- Part: the segment between a robot finger's second and third joints, in a hand used indoors.
- Origin at the second joint; x points to the third, y to the palm side.
- It turns on two sleeves, at (0, 0) and (36, 0). Each is 4.95 mm across, with 4.3 mm between its flange and a washer of 9 mm.
- A link from the palm drives it through a pin at (-11.2, -2.4). The pin's bush has a shank 2.95 mm across and 4.3 mm long, held in this part.
- A long M2 screw is clamped at (22.5, 1). It guards another link during assembly and has no load in use.
- Hardest grasp: 16 N from the driving link, 10 N at the third joint.
- Volume: 4,000 a year. No mould is available.

The part has to turn freely on two sleeves with 4.3 mm of room. A 4 mm acrylic plate does that with 0.3 mm of end play, and a laser cuts its outline without a tool. Some acrylic sold as 4 mm is thick enough to jam there. So the sheet is extruded, and each one is gauged and taken only from 3.85 to 4.15 mm, which keeps the end play between 0.15 and 0.45 mm.

After the laser, the joint holes are reamed to 5 mm and the link pin's to 3 mm in one jig, which also places the drilled 2.2 mm screw hole.

Rounds of 7 mm radius at both joints reach beyond the 9 mm washers. Behind the second joint a short tail takes the driving link, with 2.5 mm of acrylic round its hole.

Both edges are hollowed between the joints. At the spare 3 mm hole, 16 mm along, the plate is 10.6 mm deep. The third joint's 10 N acts 20 mm away and puts less than 3 MPa on that section. The spare hole itself has no job in the finger.

CAD program (CadQuery, mm):

```python
"""Finger middle phalanx."""

import math
import cadquery as cq

PLATE = 4
M2_CLEAR = 2.2
PIVOT_BORE, PIN_BORE = 5, 3  # reamed
LUG_R = 4  # of the acrylic round a link pin
SPARE_HOLE = 3  # in the fingers' middle phalanges and tips


def polar(radius, angle):
    return cq.Vector(radius * math.cos(math.radians(angle)), radius * math.sin(math.radians(angle)))


def bearing(way):
    """The angle of a direction in the XY plane."""
    return math.degrees(math.atan2(way.y, way.x))


# The phalanx has its pivot at the origin, x toward the tip and y toward the palm side.
MIDDLE = 36
TAIL = polar(11.5, -168)  # the long link's pin on the middle phalanx
GUARD = (22.5, 1)  # a long screw on the middle phalanx; it keeps the short link from its dead point while the long link is off, and bears no load in use


def belt(*rounds):
    """A wire that runs anticlockwise round circles (centre, radius) and along their tangents; a negative radius is a hollow."""
    rounds = [(cq.Vector(centre), radius) for centre, radius in rounds]
    runs = []
    for (a, ra), (b, rb) in zip(rounds, rounds[1:] + rounds[:1]):
        outward = bearing(b - a) - math.degrees(math.acos((ra - rb) / (b - a).Length))
        runs.append((a + polar(ra, outward), b + polar(rb, outward)))
    first = runs[0][0]
    shape = cq.Workplane("XY").moveTo(first.x, first.y)
    for (_, end), (onward, _) in zip(runs, runs[1:] + runs[:1]):
        shape = shape.lineTo(end.x, end.y).tangentArcPoint((onward.x, onward.y), relative=False)
    return shape.close()


phalanx = (
    belt(((0, 0), 7), (TAIL, LUG_R), ((0, -2), 6.5), ((20, -34.5), -30), ((MIDDLE, 0), 7), ((23, 3.5), 4.2), ((12, 26.5), -21))
    .extrude(PLATE)
    .faces(">Z").workplane(origin=(0, 0, 0))
    .pushPoints([(0, 0), (MIDDLE, 0)]).hole(PIVOT_BORE)
    .pushPoints([(TAIL.x, TAIL.y)]).hole(PIN_BORE)
    .pushPoints([GUARD]).hole(M2_CLEAR)
    .pushPoints([(MIDDLE / 2 - 2, 0)]).hole(SPARE_HOLE)
)

result = phalanx
```
